This middle section of a micro servo's case (200,000 a year, dry and dusty use) holds motor, angle sensor and gears between two covers. From the middle of the case's base, in mm, x toward the motor: the lower cover joins at z 6.6 (23.34×11.64, lips 0.45×0.6 along its inner edge), the upper at z 14.6 (23.2×11.5, hollow 21.4×9.7), 1 mm screws pass at (±10.4, ±4.55), and the motor (10 round, 8 over flats, boss 4) at x 5.3 and sensor (9 round, bush 3, peg 1 at x −8.9) at x −5.9 bear up against z 13.7. A 1 mm gear pin at x −0.2 starts at z 11.2 and carries a 9.2 wheel at z 14.74, a gear over the sensor presses down with 50 N at z 15.69, and 1.2 mm wires leave over a 45° ramp centred on x −10.23, z 2.48 in a 4 mm slot, to be gripped there.

Motor, sensor and gear pin all sit in one deck, so a single moulding sets the lower ends of the gear axes. I mould it in PA6-GF30 with a 0.9 mm deck and drafted walls. Motor boss and sensor bush get holes only 0.02 mm larger than themselves, because they place the axes; the peg, which only stops turning, gets 0.06 mm.

The 10 mm motor is wider than the space between plain walls, so the walls are scalloped for it. A partition and two ribs hold its flats. The gear pin stands 3.5 mm deep in a blind boss.

A ring rises to z 15.65, just under the gear above the sensor, and takes the 50 N. It is cut away on one side to clear the 9.2 mm wheel. Lips on the deck centre the upper cover, and rebates below receive the lower cover's lips.

At the lead end a tongue fills the slot. Its 45° bevel stands 0.9 mm from the ramp, which squeezes 1.2 mm wires by a quarter.

The model, in build123d:

```python
"""Middle case."""

import functools
import math
from build123d import *

LENGTH, WIDTH, CORNER_R = 23.2, 11.5, 0.9  # at the upper seam
LOW_SEAM, DECK, TOP, TURRET_TOP = 6.6, 14.6, 20.0, 23.4
WALL = 0.9
DRAFT = 0.5
EDGE_R = 0.3
INNER_R = 0.25
SPREAD = (DECK - LOW_SEAM) * math.tan(math.radians(DRAFT))  # what the draft adds to each side at the lower seam
OUTPUT_X, CENTRES = -5.9, 5.7
MOTOR_CENTRES = 5.5
PIN_X = OUTPUT_X + CENTRES
MOTOR_X = PIN_X + MOTOR_CENTRES
DECK_UNDER = DECK - WALL
LIP_W, LIP_H, LIP_PLAY = 0.8, 0.6, 0.05
LIP_END_X, LIP_END_Y, LIP_GAP = 8.9, 3.0, 2.9  # where the lips stop short of screw bosses, first wheel and motor
REBATE = 0.45
PIN_BOSS_D, THRUST_H = 2.8, 0.1
THRUST_RING_D, THRUST_RING_BORE = 4.8, 3.1  # takes a push on the horn, through the second gear
RIB_W, MOTOR_RIB_H, MOTOR_RIB_Y, POT_RIB_H = 0.9, 4.0, 1.6, 2.5
POCKET_PLAY, SEAT_PLAY = 0.03, 0.01  # a side: at the ribs, and in the deck's holes that set the gears' centres
SLOT_W, TONGUE_END = 4.0, 2.7
NIP_X, NIP_Z, NIP_ANGLE, NIP_GAP, NIP_L = -10.55, 2.8, 45, 0.9, 1.1
SCREW_X, SCREW_Y = 10.4, 4.55
CLEARANCE_D = 1.15
SCREW_BOSS_R = 1.35
SCREWS = [(sx * SCREW_X, sy * SCREW_Y) for sx in (-1, 1) for sy in (-1, 1)]
FINE = dict(module=0.2, dedendum=1.35, backlash=0.02)  # backlash is each gear's share
FIRST_WHEEL = dict(FINE, teeth=45, shift=-0.6, tip=9.2, width=0.6)
END_PLAY = 0.04
GAP = 0.35
BREAK = 0.1
PIN_D = 1.0
PIN_L = 12
PIN_END_PLAY = 0.2
FIRST_Z = DECK + THRUST_H + END_PLAY
SECOND_Z = FIRST_Z + FIRST_WHEEL["width"] + GAP
PIN_Z = TURRET_TOP - PIN_END_PLAY - PIN_L
MOTOR_D = 10.0
MOTOR_FLATS = 8.0
MOTOR_BOSS_D = 4.0
POT_D = 9.0
POT_BUSH_D = 3.0
POT_PEG_D, POT_PEG_X = 1.0, -3.0
UP = (Align.CENTER, Align.CENTER, Align.MIN)
DOWN = (Align.CENTER, Align.CENTER, Align.MAX)


def slope(degrees):
    return math.tan(math.radians(degrees))


def drafted_block(length, width, radius, z, to, angle=DRAFT, at=(0, 0)):
    """A block that has these sizes at z and narrows toward the height 'to'."""
    foot = Plane((*at, z), x_dir=(1, 0, 0), z_dir=(0, 0, to - z))
    with BuildPart(mode=Mode.PRIVATE) as block:
        with BuildSketch(foot):
            if radius:
                RectangleRounded(length, width, radius)
            else:
                Rectangle(length, width)
        extrude(amount=abs(to - z))
        draft(block.faces().sort_by(Axis.Z)[1:-1], foot, angle)
    return block.part


def drafted_round(at, radius, z, to, angle=DRAFT):
    """A round that has this radius at z and narrows toward the height 'to'."""
    with BuildPart(mode=Mode.PRIVATE) as cone:
        with Locations(Plane((*at, z), x_dir=(1, 0, 0), z_dir=(0, 0, to - z))):
            Cone(radius, radius - abs(to - z) * slope(angle), abs(to - z), align=UP)
    return cone.part


def crowned(solid, radius=EDGE_R, top=True):
    """The solid with the edges of its top or its bottom face rounded."""
    with BuildPart(mode=Mode.PRIVATE) as part:
        add(solid)
        fillet(part.faces().sort_by(Axis.Z)[-1 if top else 0].edges(), radius)
    return part.part


def in_nip(along, across):
    """(x, z) of a place in the lead's nip: from its middle inward along the lead, and across it toward the tongue."""
    angle = math.radians(NIP_ANGLE)
    return NIP_X + along * math.cos(angle) - across * math.sin(angle), NIP_Z + along * math.sin(angle) + across * math.cos(angle)


def prism(*points):
    """A solid across the whole case through (x, z) points."""
    with BuildPart(mode=Mode.PRIVATE) as solid:
        with BuildSketch(Plane.XZ):
            Polygon(*points, align=None)
        extrude(amount=WIDTH, both=True)
    return solid.part


def rim_lips(play, width, stop_x, gap_x=None):
    """Strips along the four walls, as (x, y, length, width); they stand 'play' inside the walls' inner faces."""
    x, y = LENGTH / 2 - WALL - play - width / 2, WIDTH / 2 - WALL - play - width / 2
    runs = [(-LIP_END_X, gap_x[0]), (gap_x[1], stop_x)] if gap_x else [(-LIP_END_X, stop_x)]
    return [((a + b) / 2, side * y, b - a, width) for a, b in runs for side in (-1, 1)] + [(side * x, 0, width, 2 * LIP_END_Y) for side in (-1, 1)]


def case_room(seam, to, spread, rounds):
    """The hollow of a shell from its seam: the walls' inner faces, less four screw bosses, plus scallops (solids) for what is wider."""
    with BuildPart(mode=Mode.PRIVATE) as room:
        add(crowned(drafted_block(LENGTH - 2 * (WALL - spread), WIDTH - 2 * (WALL - spread), 0, seam, to), INNER_R, to > seam))
        for screw in SCREWS:
            add(drafted_round(screw, SCREW_BOSS_R + abs(to - seam) * slope(DRAFT), to, seam), mode=Mode.SUBTRACT)
        for scallop in rounds:
            add(scallop)
    return room.part


def motor_scallop(seam, to):
    """Room in the side walls for the motor's round sides."""
    with BuildPart(mode=Mode.PRIVATE) as scallop:
        add(crowned(drafted_round((MOTOR_X, 0), MOTOR_D / 2 + POCKET_PLAY + SPREAD, seam, to), INNER_R, to > seam))
        with Locations((MOTOR_X, 0, seam)):
            Box(MOTOR_FLATS, 2 * WIDTH, 2 * TOP, mode=Mode.INTERSECT)
    return scallop.part


def lower_shell(to):
    """The case's outline, from the lower seam up or down."""
    return drafted_block(LENGTH + 2 * SPREAD, WIDTH + 2 * SPREAD, CORNER_R + SPREAD, LOW_SEAM, to)


def lower_lips(play):
    """The inner half of the wall at the lower seam, away from screws, motor and lead."""
    strips = rim_lips(-SPREAD - REBATE - play, REBATE + play, MOTOR_X - LIP_GAP)
    return [strip for strip in strips if strip[0] > -LIP_END_X]


@functools.cache
def middle_case_skin():
    """The middle case's outside: walls, deck, the lips that centre the top cover, the output's thrust ring and the gear pin's lower seat."""
    ring_top = SECOND_Z - END_PLAY
    with BuildPart(mode=Mode.PRIVATE) as ring:
        add(drafted_round((OUTPUT_X, 0), THRUST_RING_D / 2, DECK, ring_top, 2))
        add(drafted_round((OUTPUT_X, 0), THRUST_RING_BORE / 2 + BREAK / 2, ring_top, DECK, 2), mode=Mode.SUBTRACT)
        # It is open toward the first wheel
        add(drafted_round((PIN_X, 0), FIRST_WHEEL["tip"] / 2 + GAP, ring_top, DECK, 2), mode=Mode.SUBTRACT)
    with BuildPart(mode=Mode.PRIVATE) as skin:
        add(lower_shell(DECK))
        add(ring.part)
        for x, y, length, width in rim_lips(LIP_PLAY, LIP_W, LIP_END_X, (PIN_X - LIP_GAP, PIN_X + LIP_GAP)):
            add(drafted_block(length, width, 0, DECK, DECK + LIP_H, 5, (x, y)))
        add(drafted_round((PIN_X, 0), PIN_BOSS_D / 2, DECK, DECK + THRUST_H, 10))
        with Locations((PIN_X, 0, PIN_Z)):
            Cylinder(PIN_D / 2, PIN_L, align=UP, mode=Mode.SUBTRACT)
        with Locations((PIN_X, 0, DECK + THRUST_H)):
            Cone(PIN_D / 2, PIN_D / 2 + BREAK, EDGE_R, align=DOWN, mode=Mode.SUBTRACT)
    return skin.part


near_flat, far_flat = (MOTOR_X + side * (MOTOR_FLATS / 2 + POCKET_PLAY) for side in (-1, 1))
end_wall, side_wall = LENGTH / 2 - WALL / 2, WIDTH / 2 - WALL / 2
pot_side = POT_D / 2 + POCKET_PLAY
with BuildPart() as case:
    add(middle_case_skin())
    add(case_room(LOW_SEAM, DECK_UNDER, SPREAD, [motor_scallop(LOW_SEAM, DECK_UNDER)]), mode=Mode.SUBTRACT)
    # Motor pocket: a partition at one flat, two ribs at the other
    add(drafted_block(RIB_W, 2 * side_wall, 0, DECK_UNDER, DECK_UNDER - MOTOR_RIB_H, at=(near_flat - RIB_W / 2, 0)))
    for side in (-1, 1):
        add(drafted_block(end_wall - far_flat, RIB_W, 0, DECK_UNDER, DECK_UNDER - MOTOR_RIB_H, at=((end_wall + far_flat) / 2, side * MOTOR_RIB_Y)))
        add(drafted_block(RIB_W, side_wall - pot_side, 0, DECK_UNDER, DECK_UNDER - POT_RIB_H, at=(OUTPUT_X, side * (side_wall + pot_side) / 2)))
    # Boss under the gear pin
    add(drafted_round((PIN_X, 0), CENTRES - pot_side, DECK_UNDER, PIN_Z - WALL))
    with Locations((PIN_X, 0, PIN_Z)):
        Cylinder(PIN_D / 2, PIN_L, align=UP, mode=Mode.SUBTRACT)
    # The motor's boss, and the potentiometer's bush and peg, pass through the deck
    for x, diameter, play in ((MOTOR_X, MOTOR_BOSS_D, SEAT_PLAY), (OUTPUT_X, POT_BUSH_D, SEAT_PLAY), (OUTPUT_X + POT_PEG_X, POT_PEG_D, POCKET_PLAY)):
        with Locations((x, 0, DECK_UNDER)):
            Cylinder(diameter / 2 + play, WALL, align=UP, mode=Mode.SUBTRACT)
            Cone(diameter / 2 + play + 2 * BREAK, diameter / 2 + play, EDGE_R, align=UP, mode=Mode.SUBTRACT)
    # Rebates for the bottom cover's lips
    for x, y, length, width in lower_lips(LIP_PLAY):
        grow = (4 * LIP_PLAY, WALL) if length > width else (WALL, 4 * LIP_PLAY)
        inward = (0, -math.copysign(WALL / 2, y)) if length > width else (-WALL / 2, 0)
        add(drafted_block(length + grow[0], width + grow[1], 0, LOW_SEAM, LOW_SEAM + LIP_H + BREAK, 2, (x + inward[0], y + inward[1])), mode=Mode.SUBTRACT)
    # The tongue closes the bottom cover's slot; a rib from the deck backs it, and its bevel bears on the lead
    add(drafted_block(WALL, SLOT_W - 2 * LIP_PLAY, 0, LOW_SEAM, TONGUE_END, at=(-LENGTH / 2 - SPREAD + WALL / 2, 0)))
    add(drafted_block(RIB_W, SLOT_W - 2 * LIP_PLAY, 0, DECK_UNDER, TONGUE_END, at=(OUTPUT_X - pot_side - RIB_W / 2, 0)))
    add(prism(in_nip(-NIP_L, NIP_GAP / 2), in_nip(0, -NIP_GAP), in_nip(NIP_L, NIP_GAP / 2)), mode=Mode.SUBTRACT)
    with Locations([(x, y, LOW_SEAM) for x, y in SCREWS]):
        Cylinder(CLEARANCE_D / 2, DECK - LOW_SEAM, align=UP, mode=Mode.SUBTRACT)

result = case.part
```
